- One of two pins that line up the halves of a robot tool coupling as they close. The other is 6 mm, so that the halves fit one way only.
- Datum: coupling face, z = 0.
- Robot side: aluminium body with a 5.0 mm hole, 8 mm deep; the pin must stay in it for good.
- Tool side: hardened drill bush, 5 mm bore, 8 mm long, its mouth 0.2 mm below the face and rounded to a 1 mm radius. A 6 mm hole carries on to 15 mm depth.
- The robot may arrive 1 mm off centre.
- Side load: a twist of 28 N m, shared with the other pin 56.6 mm away.
- 500,000 closings, with workshop dust.
- Needed: 300 a year.

The twist puts 28 / 0.0566 = 495 N on each pin. On a 5 mm section that is only about 25 MPa of shear. The bush bears on the shank about 3.1 mm out from the face, which adds 495 x 3.1 = 1,535 N mm of bending, or about 130 MPa. Hardened steel stands several times that, so wear decides the material. The pin is turned from 16MnCr5, case-hardened and ground, to run in the hardened bush.

The root is 5.03 mm across and 7 mm long, a press fit with a lead-in at its end. The working part is 4.96 mm, which leaves 0.04 mm of play in the bush. It stands 8 mm out. The last 3 mm taper to 2.6 mm, so the tip still finds the bore when the robot is 1.2 mm off. That leaves 4.7 mm of straight shank, of which 3.8 mm lies beyond the bush's rounded mouth and holds the position once the faces meet.

The part in FreeCAD (millimetres):

```python
"""Small guide pin."""

import FreeCAD as App
import Part
from FreeCAD import Vector

EDGE = 0.5  # edge break and lead-in
PRESS = 0.03
SMALL_GUIDE_D = 5
GUIDE_ROOT = 7
GUIDE_L = 8
GUIDE_PLAY = 0.04


def guide_profile(d):
    shank, root = (d - GUIDE_PLAY) / 2, (d + PRESS) / 2
    return [(0, -GUIDE_L), (d / 2 - 1.2, -GUIDE_L), (shank, 3 - GUIDE_L), (shank, -0.3), (root, 0), (root, GUIDE_ROOT - EDGE), (d / 2 - 0.3, GUIDE_ROOT), (0, GUIDE_ROOT)]


def section(profile):
    """Half the axial section of a turned piece, from (radius, z) corners."""
    points = [Vector(r, 0, z) for r, z in profile]
    return Part.Face(Part.makePolygon(points + points[:1]))


result = section(guide_profile(SMALL_GUIDE_D)).revolve(Vector(0, 0, 0), Vector(0, 0, 1), 360)
Part.show(result)
```
